In a toy radio's Morse key this piece is both the moving contact and the spring that returns the key, so it must conduct, solder and flex many thousands of times. Heights are from the top of a 1.2 mm circuit board and distances from the key's axis: the key's tip rests 5.2 mm high and moves down 1.6 mm to its own stop, and a fixed-end contact strip 3 mm wide lies below with its top 3.7 mm high, centred 1 mm past the axis. The board has two slots of 2.3 x 1 mm, 9 mm apart and 20 mm from the axis on the other side; the tone should start after about 1 mm under a light finger, and 100,000 are needed each year.

Phosphor bronze springs, conducts and takes solder, so one stamped and bent strip does every job. It is 0.25 mm thick.

The leaf is 6 mm wide and 16 mm long from its root to the key. Its stiffness is 3 x 110,000 x 0.0078 / 16³ = 0.63 N/mm. It stands 5.5 mm high, so the resting key already bends it 0.3 mm and does not rattle.

Its underside is 1.55 mm above the lower strip. The end runs 2 mm past the key and moves 1.19 times as far, so the two touch after about 1 mm of travel. At the stop the leaf is bent 1.9 mm, which gives about 310 MPa at the root, against about 550 where bronze takes a set. A 0.8 mm radius eases the corners there.

The leaf springs from a saddle with two legs that stand square on the board. A 2 mm tang on each goes through a slot and is soldered.

The model, in CadQuery:

```python
"""Key leaf, drawn upside down: its top face lies on z = 0 and the board's top at z = 5.5. Its root is at y = 0 and the key's axis at y = 16."""

import cadquery as cq

LEAF_T, LEAF_R, LEAF_ROOT_R, LEAF_PAST, SADDLE_W, SADDLE_L, SADDLE_TOE = 0.25, 0.5, 0.8, 2, 9.25, 6, 6
LEAF_W = 6
LEAF_H = 5.5
LEAF_REACH = 16
TANG_W = 2
TANG_L = 2.5
TANG_BACK = 4


def saddle_leg(height):
    """A leg of a contact strip as (along the leaf, down from its top): a toe under the leaf, and a tang at the heel."""
    below, tang = LEAF_R + 2 * LEAF_T + 0.2, -TANG_BACK
    return [(0, below), (SADDLE_TOE, height - 1.2), (SADDLE_TOE, height), (tang + TANG_W / 2, height), (tang + TANG_W / 2, height + TANG_L),
            (tang - TANG_W / 2, height + TANG_L), (tang - TANG_W / 2, height), (-SADDLE_L, height)]


reach = LEAF_REACH
width = LEAF_W
height = LEAF_H

channel = (
    cq.Workplane("XZ", origin=(0, SADDLE_TOE, 2 * height))
    .rect(SADDLE_W, 4 * height)
    .extrude(SADDLE_TOE + SADDLE_L)
    .edges("|Y").fillet(LEAF_R + LEAF_T)
    .faces("<Y or >Y").shell(-LEAF_T)
)
side = (
    cq.Workplane("YZ")
    .polyline([(-SADDLE_L, -1), (0, -1), *saddle_leg(height)])
    .close()
    .extrude(SADDLE_W, both=True)
)
leaf = cq.Workplane("XY").box(width, reach + LEAF_PAST, LEAF_T, centered=(True, False, False))

at_root = cq.selectors.BoxSelector((-width / 2 - 0.1, -0.1, -0.1), (width / 2 + 0.1, 0.1, LEAF_T + 0.1))
strip = channel.intersect(side).union(leaf).edges("|Z").edges(at_root).fillet(LEAF_ROOT_R)

result = strip
```
